- Before a breaker can be cranked out of its cradle, a finger must hold this button in. It pushes a lock bar aside, which uncovers the crank's socket.
- Datum: the front face of a steel beam, on the button's axis.
- A plastic fascia has its face 16 mm in front of the beam, with an opening 11.6 mm square. The opening's guide ends 6 mm in front of the beam.
- The lock bar's ramp begins 7.5 mm to the right of the axis and 4 mm in front of the beam. It slopes 35° from the direction of push. The bar must move 2.8 mm to the right, against 4 to 7 N.
- A return spring, 6 mm in diameter, stands on the beam. It is 14 mm long at rest and 10 mm when pressed.
- The button must not fall out at the front.
- Flame-retardant, −20 to 60 °C.
- 1,500 a year.

One edge of the button does the work: it slides along the lock bar's ramp. A stroke of 4 mm gives 4 × tan 35° = 2.8 mm of bar travel.

So the button is square. It can't turn in its guide, and the edge of its 15 mm flange stays in line with the ramp. The flange is 2 mm thick and rests behind the guide, which keeps the button in. Pressed, it meets the beam after 4 mm, and that ends the stroke.

The shank is 11 mm square, with at least 0.2 mm of play on each side. At rest it stands 4 mm proud of the fascia, where a finger finds it, and after 4 mm of stroke its face is flush. If it stood only 1 mm proud, its face would end 3 mm inside the opening, and a round fingertip 16 mm wide reaches only about 2.5 mm into a gap of 11.6 mm, less in a glove. A finger might then not free the crank's socket.

A blind bore, 7 mm wide and 10 mm deep, houses the spring and leaves 2 mm of wall at the sides. A core 4 mm wide goes 3 mm deeper, so that the front wall is 3 mm thick and not 6; round it the spring keeps a seat 1.4 mm wide. The button is injection-moulded in flame-retardant polycarbonate, with 0.5° of draft on shank, bore and core.

CAD program (build123d, mm):

```python
"""Release button."""

from functools import cache
from build123d import *

DRAFT = 0.5
FASCIA_DEPTH = 16
RELEASE_W, RELEASE_FLANGE, RELEASE_TRAVEL, BUTTON_SPRING = 11, 15, 4, 14


class Datum:
    """Sketch planes on which the product's y and z hold, for a piece whose origin lies at this point."""

    def __init__(self, origin=(0, 0)):
        self.y, self.z = origin

    def side(self, x):
        """(y, z), extrudes to the right."""
        return Plane((x, -self.y, -self.z), (0, 1, 0), (1, 0, 0))

    def front(self, y):
        """(x, z), extrudes to the front."""
        return Plane((0, y - self.y, -self.z), (1, 0, 0), (0, -1, 0))

    def back(self, y):
        """(-x, z), extrudes to the rear."""
        return Plane((0, y - self.y, -self.z), (-1, 0, 0), (0, 1, 0))

    def level(self, z):
        """(x, y), extrudes upward."""
        return Plane((0, -self.y, z - self.z), (1, 0, 0), (0, 0, 1))


CUT = Mode.SUBTRACT


@cache
def make_release_button():
    at, flange = Datum(), -RELEASE_TRAVEL
    with BuildPart() as button:
        with BuildSketch(at.front(flange)):
            Rectangle(RELEASE_FLANGE, RELEASE_FLANGE)
        extrude(amount=2)
        with BuildSketch(at.front(flange - 2)):
            Rectangle(RELEASE_W, RELEASE_W)
        extrude(amount=FASCIA_DEPTH - 2, taper=DRAFT)  # flush with the fascia when pressed
        with BuildSketch(at.front(flange)):
            Circle(3.5)
        extrude(amount=BUTTON_SPRING - RELEASE_TRAVEL, taper=DRAFT, mode=CUT)
        with BuildSketch(at.front(-BUTTON_SPRING)):  # cored beyond the spring's seat
            Circle(2)
        extrude(amount=3, taper=DRAFT, mode=CUT)
    return button.part


result = make_release_button()
```
